Twelve motor coils have to be joined to three supply leads by a circuit board at the stator's rear; this task is its outline and drilling, and the copper is laid out separately. Take the motor's axis as centre. Each coil has two 0.7 mm pins, 1.9 mm either side of its tooth's centre line and 24.9 mm out along it. The teeth stand at 15 degrees and every 30 from there. The posts that carry the board reach out to a radius of 25.9 mm. The leads end in terminals with 1.4 mm pins at a radius of 19.3 mm, at 60, 90 and 120 degrees. The rear shield surrounds the board with a 52.6 mm bore, and its bearing boss, 33.3 mm across there, comes through the middle. The phases carry 12 A, for seconds 36 A, beside a winding at 125 °C. 30,000 a year.

The free space is a ring between the boss and the shield, so the board is one too: 52 mm outside, 34.6 mm inside. That leaves 0.3 mm to the shield and 0.6 mm to the boss, and the edge just covers the posts.

It is 1.6 mm FR4, routed and drilled like any circuit board. That thickness gives each pin a long soldered hole and lets the ring lie stiffly on its posts.

All 24 coil pins must enter at once, although they stand on twelve separate teeth. Their holes are therefore 1.0 mm for a 0.7 mm pin, 0.15 mm free all round. The three lead holes are 1.7 mm for 1.4 mm pins, with the same play. Any wider and the coil holes would eat into the rim, where 0.5 mm of board is left outside them. The lead holes keep 1.15 mm to the bore.

CAD program (CadQuery, mm):

```python
"""Connection board."""

import math
import cadquery as cq

TEETH = 12
TOOTH_PITCH = 360 / TEETH
TERMINAL_X = 1.9
TERMINAL_Y = 24.9
BOARD_T, LINK_BOARD_D, LINK_BOARD_BORE, TERMINAL_HOLE = 1.6, 52, 34.6, 1
LEAD_R, LEAD_HOLE, LEAD_ANGLES = 19.3, 1.7, (90 + TOOTH_PITCH, 90, 90 - TOOTH_PITCH)  # U, V, W


def polar(r, angle):
    return r * math.cos(math.radians(angle)), r * math.sin(math.radians(angle))


def terminal_spots():
    """The coil's finish, which goes to its phase, and its start, which goes to the star point."""
    return [(TERMINAL_X, TERMINAL_Y), (-TERMINAL_X, TERMINAL_Y)]


def tube(bore, outside, length):
    return cq.Workplane("XY").circle(outside / 2).circle(bore / 2).extrude(length)


def tooth_angles():
    return [90 + TOOTH_PITCH * (k + 0.5) for k in range(TEETH)]


def terminal_holes(angle):
    """Where the two pins of the tooth at that angle meet the connection board."""
    return [
        polar(math.hypot(x, y), math.degrees(math.atan2(y, x)) + angle - 90)
        for x, y in terminal_spots()
    ]


board = (
    tube(LINK_BOARD_BORE, LINK_BOARD_D, BOARD_T)
    .faces(">Z")
    .workplane(origin=(0, 0, 0))
    .pushPoints([hole for angle in tooth_angles() for hole in terminal_holes(angle)])
    .hole(TERMINAL_HOLE)
    .faces(">Z")
    .workplane(origin=(0, 0, 0))
    .pushPoints([polar(LEAD_R, angle) for angle in LEAD_ANGLES])
    .hole(LEAD_HOLE)
)

result = board
```
